- This part is the hinge barrel of a swing arm that carries one driven wheel of an indoor robot.
- The arm has two steel side plates, each 5 mm thick and 42 mm apart inside. They are welded to the barrel, whose ends are flush with their outer faces.
- A fixed 12 mm pin runs through it. A plastic flanged bush enters from each end: 14 mm outside, 11 mm deep in the barrel, with a flange 20 mm across and 1 mm thick.
- The arm swings 6° down and 5° up.
- At worst the tyre is pushed up with 370 N and pulls with 96 N, both 46 mm to one side of the barrel's middle. A stop on the arm takes 220 N of the upward push.
- The pin is held in two fixed eyes, 54.4 mm apart inside, one at each end of the barrel. Round the barrel, the nearest fixed part is 26 mm ahead of the pin's axis.
- Dry indoor use, no greasing. 600 a year.

Both bushes must share one axis after the side plates are welded on, and the barrel should also set the distance between those plates.

I turn it from S235, which welds well. The length is 42 + 2 × 5 = 52 mm. The middle is 24 mm across, and each end steps down to 20 mm over 5 mm. The two steps are shoulders: the plates slide on against them and stand 42 mm apart without a spacer. The 20 mm ends also back the flanges of the bushes. Over both flanges it measures 54 mm, which leaves 0.4 mm of end play between the eyes. The plates are welded on their inner sides, round the 24 mm middle, as a bead outside would foul flange and eye.

Welding pulls the bore out of line, so the bush seats are finished afterwards. A bore turned to its full 14 mm leaves no metal for that, so I turn it to 13 mm. After welding it is bored right through to 14 H7 in one setting, which takes 0.5 mm off all round and leaves 3 mm of wall at the ends. The chamfers at the mouths are turned 1 mm deep; 0.5 mm of that is left after boring, and leads the bushes in.

At worst the offset push gives 370 × 46 / 41 = 415 N on each bush. With 75 N of direct load, and 156 N across it from the pull, 514 / (12 × 11) = 3.9 MPa.

CAD program (CadQuery, mm):

```python
"""Pivot sleeve. The pin's axis is z, and z = 0 is one end of the barrel."""

import cadquery as cq

MOTOR_FACE = 138
CHEEK_T, CHEEK_GAP = 5, 42
CHEEK_FACE = MOTOR_FACE + 2 * CHEEK_T + CHEEK_GAP
SLEEVE_D = 24
SLEEVE_END = 20
BUSH_D = 14
BORE = 13  # as turned; it is bored through to BUSH_D after welding


def turned(*corners):
    """A body of revolution from corners (diameter, z)."""
    return (
        cq.Workplane("XZ")
        .polyline([(d / 2, z) for d, z in corners])
        .close()
        .revolve(360, (0, 0, 0), (0, 1, 0))
    )


length = CHEEK_FACE - MOTOR_FACE
half = [(BUSH_D + 1, 0), (SLEEVE_END - 1, 0), (SLEEVE_END, 0.5), (SLEEVE_END, CHEEK_T), (SLEEVE_D, CHEEK_T)]

# The chamfers at the mouths are 1 deep, and boring leaves 0.5 of that.
result = turned((BORE, 1), *half, *[(d, length - z) for d, z in half[::-1]], (BORE, length - 1))
```
